- Closes a window in the plastic base of a 115 V workshop machine and carries its switch, breaker, mains cord entry and earth point.
- Datum: the window's centre, seen from outside, x to the right and y up, in mm.
- Window: 88 x 62, corners 12. Four M4 screws at x ±55, y ±22.
- Foam gasket behind the panel: 124 x 80, corners 8, to be covered fully.
- Rocker switch at (-28, 0): body 22 x 30; its barbs catch 2 mm behind its bezel.
- Breaker at (2, 20): M10 neck; body behind 22 wide, 14 high.
- Cord gland at (28, 6): M16, nut behind 22 across flats.
- M4 earth stud at (0, -6) with serrated washers. The panel can be touched, so it must be earthed through them.
- Design load: a 150 N tug on the cord, straight outward.
- Splashed with water, grit and mild compound.
- 500 machines a year, one each.

Earthing and splashes settle the material. Stainless 304 needs no coating, so the serrated washers at the earth stud bite on bare metal; paint would insulate them.

The panel is a flat 124 x 80 mm sheet that covers the whole gasket. It is 2 mm thick because the switch's barbs catch at that depth. A 150 N tug at the gland bends it between the screws, 110 mm apart: 150 x 27 x 83 / 110 = 3,060 N mm. Across the gland's hole that gives 3,060 / (63.5 x 2² / 6) = 72 MPa, well below the steel's yield of about 205 MPa.

The switch's opening is 22.3 x 30.3 mm and the breaker's hole 10.3 mm, so both drop in with 0.3 mm of play. Behind the panel, the gland's nut clears the window's edge by 3 mm and the breaker by 4 mm.

Laser cutting makes every opening in one pass and needs no tool for 500 a year. Tumbling takes off the burrs.

The model, in build123d:

```python
"""Switch panel."""

from build123d import *

PANEL_W, PANEL_H, PANEL_T, PANEL_SCREW_X, PANEL_SCREW_Y = 124, 80, 2, 110, 44
PANEL_CORNER_R = 8
PANEL_PLAY = 0.3
SWITCH_AT = (-28, 0)
SWITCH_W = 22
SWITCH_H = 30
BREAKER_AT = (2, 20)
BREAKER_NECK_D = 10
INLET_AT, EARTH_AT = (28, 6), (0, -6)
CLEAR = {4: 4.5, 8: 9, 12: 12.5, 16: 16.5}


def panel_outline(hole):
    with BuildSketch() as plan:
        RectangleRounded(PANEL_W, PANEL_H, PANEL_CORNER_R)
        with GridLocations(PANEL_SCREW_X, PANEL_SCREW_Y, 2, 2):
            Circle(hole / 2, mode=Mode.SUBTRACT)
    return plan.sketch


with BuildPart() as part:
    with BuildSketch():
        add(panel_outline(CLEAR[4]))
        with Locations(SWITCH_AT):
            Rectangle(SWITCH_W + PANEL_PLAY, SWITCH_H + PANEL_PLAY, mode=Mode.SUBTRACT)
        for place, d in ((BREAKER_AT, BREAKER_NECK_D + PANEL_PLAY), (INLET_AT, CLEAR[16]), (EARTH_AT, CLEAR[4])):
            with Locations(place):
                Circle(d / 2, mode=Mode.SUBTRACT)
    extrude(amount=PANEL_T)

result = part.part
```
